- Job: carry the lower end of the compression spring inside a lander's folding leg.
- Datum: the spring's lower end, z = 0, on the leg's axis.
- Leg tube: bore 29 mm. The part goes in from the open top and cannot be turned by hand once inside.
- Below: a 4 mm pin crosses the bore, its axis at z = -12.
- Above: one of two springs, which the part must also centre. One is 26 mm outside with 5 mm wire and pushes 985 N; the other is 25 mm outside with 3.2 mm wire and pushes 295 N.
- The load is steady for months, then falls as the leg opens once.
- Surroundings: carbon dioxide at up to 460 °C.
- 30 a year.

One piece has to suit both springs and lie on the pin at any angle, so it is fully round and its underside is flat, with no groove to line up. It is turned from titanium grade 2 bar.

The body is 28.7 mm across, which leaves 0.3 mm in the bore, and 10 mm long, which fills the space down to the pin. Of that length 8.5 mm is straight between the chamfered rims, which limits its tilt to a little over 0.3/8.5, about 2.2 degrees. A 15 mm spigot, 8 mm high, enters both springs, whose bores are 16 and 18.6 mm.

The pin supports the body along one line, so each half of the spring bends it: 492 N × 6.7 mm over a section of 28.7 × 10 mm gives 7 MPa. Chamfers of 1 mm on the spigot and the lower rim lead it into spring and tube.

The part in build123d (millimetres):

```python
"""Spring seat. Dropped in from the top, it lies on a cross pin at any angle."""

from build123d import *

LEG_D = 32
LEG_T = 1.5
GUIDE_D = 15
GUIDE_L = 8
SEAT_H = 10


def outline(points, plane=Plane.XY):
    with BuildSketch(plane) as sketch:
        with BuildLine():
            Polyline(*points, close=True)
        make_face()
    return sketch.sketch


def half(points):
    """Half section of a turned piece, as (r, z)."""
    return outline(points, Plane.XZ)


r = LEG_D / 2 - LEG_T - 0.15
with BuildPart() as seat:
    revolve(half([(0, GUIDE_L), (GUIDE_D / 2 - 1, GUIDE_L), (GUIDE_D / 2, GUIDE_L - 1), (GUIDE_D / 2, 0), (r - 0.5, 0), (r, -0.5), (r, 1 - SEAT_H), (r - 1, -SEAT_H), (0, -SEAT_H)]))

result = seat.part
```
